The large wheel of a toy quadcopter's drive takes torque from the motor's pinion and hands it to the rotor. All depths run from the face of the shaft's nearer bearing toward the rotor.

- Pinion: nylon, 11 teeth, module 0.3, 20 degrees, profile shift +0.35, full teeth from 0.5 to 3.5 mm. Centres are 13.4 mm, give or take 0.1. It is slid into mesh from the bearing's side.
- Shaft: steel, knurled to 2.2 mm, ending at 7.9 mm. Bearing inner ring: 3.9 mm outside; the outer ring must not be touched.
- Rotor: a socket from 4.7 to 12.4 mm, 4.9 mm across with flats 4.1 apart at its mouth, narrowing 0.6° a side. A 1.6 mm screw comes 3.8 mm through its floor.
- Loads: 7 mN·m, 0.47 N of pull, and knocks of 10 N on the rotor.
- Dry running, light weight, 400,000 a year.

Acetal runs dry against nylon and hardly swells in damp air, so the wheel is moulded in it, with teeth and shaft bore in the same half of the tool.

The 78 teeth take the shift of -0.35 that matches the pinion. They are lengthened and slightly thinned, to keep running when the centres are 0.1 mm out. The rim is 1.9 mm wide, chamfered on the side where the pinion enters. Behind it the web is only 0.9 mm thick with six 4.2 mm holes, to save weight.

One hub does the rest. Toward the bearing it narrows to 3.9 mm and stops 0.2 mm short, so it can touch only the inner ring. Toward the rotor it becomes a 4.8 mm spigot with flats 4 mm apart. The bore is 2.1 mm, 0.1 tight on the knurl, and lets the steel run on into the spigot, to stiffen it against knocks. Past the shaft's end a 1.25 mm pilot takes the screw.

The part in CadQuery (millimetres):

```python
"""Main gear. The bearing's face is at z = 17.7 and the rotor lies toward -z, so a depth d is at z = 17.7 - d."""

import math
import cadquery as cq

PILOT_16 = 1.25
MODULE = 0.3
GEAR_TEETH = 78
SHIFT = 0.35
DEDENDUM = 1.5
ROOT_ROUND = 0.08
GEAR_ADDENDUM = 1.15
GEAR_THINNING = 0.07
SPOKE_Z = 17.7
TOWER_Z = SPOKE_Z
INNER_RING_D = 3.9
END_FLOAT = 0.2
KNURL_D = 2.2
KNURL_GRIP = 0.1
SHAFT_END_Z = 9.8
GEAR_Z, GEAR_H, GEAR_WEB, GEAR_RIM_R, GEAR_HUB_D, GEAR_FILLET, GEAR_LEAD_IN = 14.6, 1.9, 0.9, 10.2, 5.2, 0.35, 0.3
GEAR_HOLES, GEAR_HOLE_D, GEAR_HOLE_R = 6, 4.2, 6.7
SPIGOT_D, SPIGOT_FLATS, SPIGOT_Z, SPIGOT_L, SPIGOT_DRAFT = 4.8, 4, 5.3, 7.9, 0.6


def tan(degrees):
    return math.tan(math.radians(degrees))


def turned(points):
    """The solid of revolution of a (radius, z) outline."""
    return cq.Workplane("XZ").polyline(points).close().revolve(360, (0, 0, 0), (0, 1, 0))


def gear_outline(teeth, shift, addendum, thinning=0.0):
    """Involute teeth, 20 degrees, with rounded roots and one tooth on +x."""
    pressure, pitch = math.radians(20), MODULE * teeth / 2
    base, tip, root = pitch * math.cos(pressure), pitch + MODULE * (addendum + shift), pitch - MODULE * (DEDENDUM - shift)
    thick = MODULE * (math.pi / 2 + 2 * shift * math.tan(pressure)) - thinning
    foot = root + ROOT_ROUND
    middle = foot + (tip - foot) * 0.45

    def involute(a):
        return math.tan(a) - a

    def half(r):
        return thick / 2 / pitch + involute(pressure) - involute(math.acos(min(base / r, 1)))

    def at(r, side, tooth):
        angle = 2 * math.pi * tooth / teeth + side * half(r)
        return r * math.cos(angle), r * math.sin(angle)

    outline = cq.Workplane("XY", origin=(0, 0, GEAR_Z)).moveTo(*at(foot, -1, 0))
    for k in range(teeth):
        outline = (
            outline.threePointArc(at(middle, -1, k), at(tip, -1, k))
            .lineTo(*at(tip, 1, k))
            .threePointArc(at(middle, 1, k), at(foot, 1, k))
            .threePointArc(at(root, 0, k + 0.5), at(foot, -1, k + 1))
        )
    return outline.close()


def spigot_body():
    """The gear's spigot with its two flats."""
    d, flats, less = SPIGOT_D, SPIGOT_FLATS, 2 * SPIGOT_L * tan(SPIGOT_DRAFT)
    z0, z1 = SPIGOT_Z, SPIGOT_Z + SPIGOT_L
    block = (
        cq.Workplane("YZ")
        .polyline([(-(flats - less) / 2, z0), ((flats - less) / 2, z0), (flats / 2, z1), (-flats / 2, z1)])
        .close()
        .extrude((d + 1) / 2, both=True)
    )
    return turned([(0, z0), ((d - less) / 2, z0), (d / 2, z1), (0, z1)]).intersect(block)


def make_main_gear():
    shoulder, nose, bore = SPIGOT_Z + SPIGOT_L, TOWER_Z - END_FLOAT, KNURL_D - KNURL_GRIP
    gear = gear_outline(GEAR_TEETH, -SHIFT, GEAR_ADDENDUM, GEAR_THINNING).extrude(GEAR_H)
    tip, top = MODULE * (GEAR_TEETH / 2 + GEAR_ADDENDUM - SHIFT), GEAR_Z + GEAR_H
    gear = gear.cut(turned([(tip + GEAR_LEAD_IN, top - 2 * GEAR_LEAD_IN), (tip + GEAR_LEAD_IN, top + GEAR_LEAD_IN), (tip - 2 * GEAR_LEAD_IN, top + GEAR_LEAD_IN)]))

    recess = (GEAR_H - GEAR_WEB) / 2
    for z in (GEAR_Z, top - recess):
        gear = gear.cut(cq.Workplane("XY", origin=(0, 0, z)).circle(GEAR_RIM_R).extrude(recess))
    gear = gear.union(turned([(0, shoulder), (GEAR_HUB_D / 2 - 0.08, shoulder), (GEAR_HUB_D / 2, GEAR_Z + GEAR_H / 2), (GEAR_HUB_D / 2 - 0.05, nose - 0.8), (INNER_RING_D / 2, nose - 0.4), (INNER_RING_D / 2, nose), (0, nose)]))
    for z in (GEAR_Z + recess, top - recess):
        gear = gear.edges("%CIRCLE").filter(lambda e: abs(e.Center().z - z) < 0.01).fillet(GEAR_FILLET)

    gear = gear.union(spigot_body())
    gear = gear.faces("<Z").edges().chamfer(0.3)

    holes = (
        cq.Workplane("XY", origin=(0, 0, GEAR_Z))
        .polarArray(GEAR_HOLE_R, 0, 360, GEAR_HOLES)
        .circle(GEAR_HOLE_D / 2)
        .extrude(GEAR_H)
    )
    shaft_hole = turned([
        (0, SPIGOT_Z),
        (PILOT_16 / 2, SPIGOT_Z),
        (PILOT_16 / 2, SHAFT_END_Z - 0.3),
        (bore / 2, SHAFT_END_Z - 0.3),
        (bore / 2, nose - 0.3),
        ((bore + 0.3) / 2, nose),
        (0, nose),
    ])
    return gear.cut(holes).cut(shaft_hole)


result = make_main_gear()
```
